Under a mine robot hangs a pod in which a drum swings a thermal camera across the roadway. Design its shell; a separate lid closes the far end. Lengths count from the near end, heights from the drum's axis.

- Drum: 71.6 mm across, from 37.5 to 65.5 mm. Its 17 mm window, at 51.5 mm, swings from 15 degrees one side of straight down to 75 on the other.
- A 3 mm foam wiper round the opening is squeezed by 0.8 mm.
- The drum's carrier hangs from the roof by two M4 screws, 14 mm either side of the middle, at 29.5 mm. Its top is at 45 mm height.
- A mounting plate lies on the roof at 48 mm. Four M4 screws come down through it, 31 mm aside, at 14 and 54 mm.
- Leads leave upward at 13 and 63 mm, into grommets that the roof must press on. Their flanges, 2 mm thick and 18 mm across, lie against the robot's underside, in 19 mm holes of the plate, which is 3.04 mm thick.
- The lid is 2.4 mm thick and makes the pod 74 mm long. Two 2.9 mm tapping screws hold it, 32 mm either side of the middle, at 41 mm height.
- Pod 0.8 kg, five times that for safety.
- Splash, dust, firedamp; no static charge. 120 a year.

A deep shell with a curved slot, corner blocks and collars would need a costly mould, so at 120 a year it is printed. The material is flame-retardant, static-dissipative ABS, and paint seals the layers. The paint must be static-dissipative too, as an ordinary coat insulates and can hold a charge. It prints standing on its near end, with support only in the slot.

The bottom is round about the drum's axis. An inner radius of 38 mm leaves 2.2 mm to the drum, which squeezes the 3 mm wiper by 0.8 mm. With 3 mm walls the shell is 82 mm wide and 71.6 mm long.

The slot is 22 mm wide and runs from 32 degrees on one side to 90 on the other. On the drum, the 17 mm window reaches 13.7 degrees either side of its middle, so its edges swing out to 28.7 and 88.7 degrees. The slot clears them by 3.3 and 1.3 degrees. If it ended at 88 degrees, it would be 0.7 degrees short, and the wiper round it would hide 0.45 mm of the window. The wiper's designer is asked to end its opening at 90 degrees too, with the foam running on 5 degrees beyond.

Solid corner blocks, 12 mm wide, run along under the roof. They take M4 brass inserts in 9 mm deep holes, as threads in the print itself would strip. Two low collars round the 10 mm lead holes press on the grommets. Two 2.3 mm holes in the far end take the lid's screws.

CAD program (FreeCAD, mm):

```python
"""Pod housing. z counts from the near end and y up from the drum's axis, so UP points along the pod and FAR to its roof."""

import math

import FreeCAD as App
import Part
from FreeCAD import Vector

CLEAR = {2: 2.4, 3: 3.4, 4: 4.5, 5: 5.5, 6: 6.6, 10: 11}  # ISO 273 clearance holes
INSERT = {2.5: (3.5, 4), 3: (4, 4), 4: (5, 6)}  # brass inserts for plastic: hole, length
LEAD_WAY_D = 14
GROMMETS = {14: (10, 18, 2), 18: (14, 23, 2)}  # by their hole: bore, outside, flange
LEAD_WAY_BORE, _, GROMMET_FLANGE = GROMMETS[LEAD_WAY_D]
POD_W = 82
POD_L = 74
POD_DROP = 92
POD_EDGE = 3
POD_BRACKET_T = 3.04
POD_Z = POD_W / 2 - POD_DROP
POD_TOP = -POD_Z - POD_BRACKET_T
POD_WINDOW_Y, POD_SLOT_W, POD_SLOT = 51.5, 22, (32, -90)  # the slot's ends from straight down; the window's edges reach 28.7 and 88.7
POD_WALL = 3
POD_LID_T = 2.4
POD_RAIL_W = 12
POD_RAIL_H = 9
POD_SCREWS, INSERT_DEEP = [(x, y) for y in (14, 54) for x in (-31, 31)], 9
POD_WAYS, POD_COLLAR_D, POD_COLLAR_H = (13, 63), 14.5, POD_BRACKET_T - 0.8 * GROMMET_FLANGE  # each collar squeezes a grommet by a fifth
LID_SCREW_X, LID_SCREW_Z = 32, 41
CARRIER_Y = 23.5
CARRIER_T = 12
CARRIER_SCREW_X = 14
UP = Vector(0, 0, 1)
FAR = Vector(0, 1, 0)


def polar(diameter, angle):
    return diameter / 2 * math.cos(math.radians(angle)), diameter / 2 * math.sin(math.radians(angle))


def u_outline(width, top):
    """Round below about the origin, square above."""
    r = width / 2
    arc = Part.Arc(Vector(-r, 0, 0), Vector(0, -r, 0), Vector(r, 0, 0)).toShape()
    square = Part.makePolygon([Vector(r, 0, 0), Vector(r, top, 0), Vector(-r, top, 0), Vector(-r, 0, 0)])
    return Part.Face(Part.Wire([arc] + square.Edges))


def pod_room(length):
    """The pod's inside, with corner rails for the screws."""
    inner, roof = POD_W - 2 * POD_WALL, POD_TOP - POD_WALL
    room = u_outline(inner, roof).extrude(UP * length)
    rails = [
        Part.makeBox(2 * POD_RAIL_W, 2 * POD_RAIL_H, length, Vector(x - POD_RAIL_W, roof - POD_RAIL_H, 0))
        for x in (-inner / 2, inner / 2)
    ]
    return room.cut(rails)


length = POD_L - POD_LID_T
housing = u_outline(POD_W, POD_TOP).extrude(UP * length)
near_edges = [e for e in housing.Edges if abs(e.CenterOfMass.z) < 1e-4 and e.CenterOfMass.y < POD_TOP - 1]
housing = housing.makeChamfer(POD_EDGE * 2 / 3, near_edges)
housing = housing.cut(pod_room(length).translated(UP * POD_WALL))

first, last = (270 - angle for angle in POD_SLOT)
slot_z = POD_WINDOW_Y - POD_SLOT_W / 2
corners = [(0, 0)] + [polar(2 * POD_W, angle) for angle in (first, (first + last) / 2, last)] + [(0, 0)]
slot = Part.Face(Part.makePolygon([Vector(x, y, slot_z) for x, y in corners])).extrude(UP * POD_SLOT_W)
housing = housing.cut(slot)

collars = [Part.makeCylinder(POD_COLLAR_D / 2, POD_COLLAR_H, Vector(0, POD_TOP, y), FAR) for y in POD_WAYS]
housing = housing.multiFuse(collars).removeSplitter()

holes = [Part.makeCylinder(INSERT[4][0] / 2, INSERT_DEEP, Vector(x, POD_TOP, y), -FAR) for x, y in POD_SCREWS]
holes += [
    Part.makeCylinder(LEAD_WAY_BORE / 2, 2 * POD_WALL, Vector(0, POD_TOP - POD_WALL, y), FAR)
    for y in POD_WAYS
]
holes += [
    Part.makeCylinder(CLEAR[4] / 2, POD_WALL, Vector(x, POD_TOP, CARRIER_Y + CARRIER_T / 2), -FAR)
    for x in (-CARRIER_SCREW_X, CARRIER_SCREW_X)
]
holes += [
    Part.makeCylinder(2.3 / 2, 9, Vector(x, LID_SCREW_Z, length), -UP)
    for x in (-LID_SCREW_X, LID_SCREW_X)
]
housing = housing.cut(holes)

result = housing
Part.show(result)
```
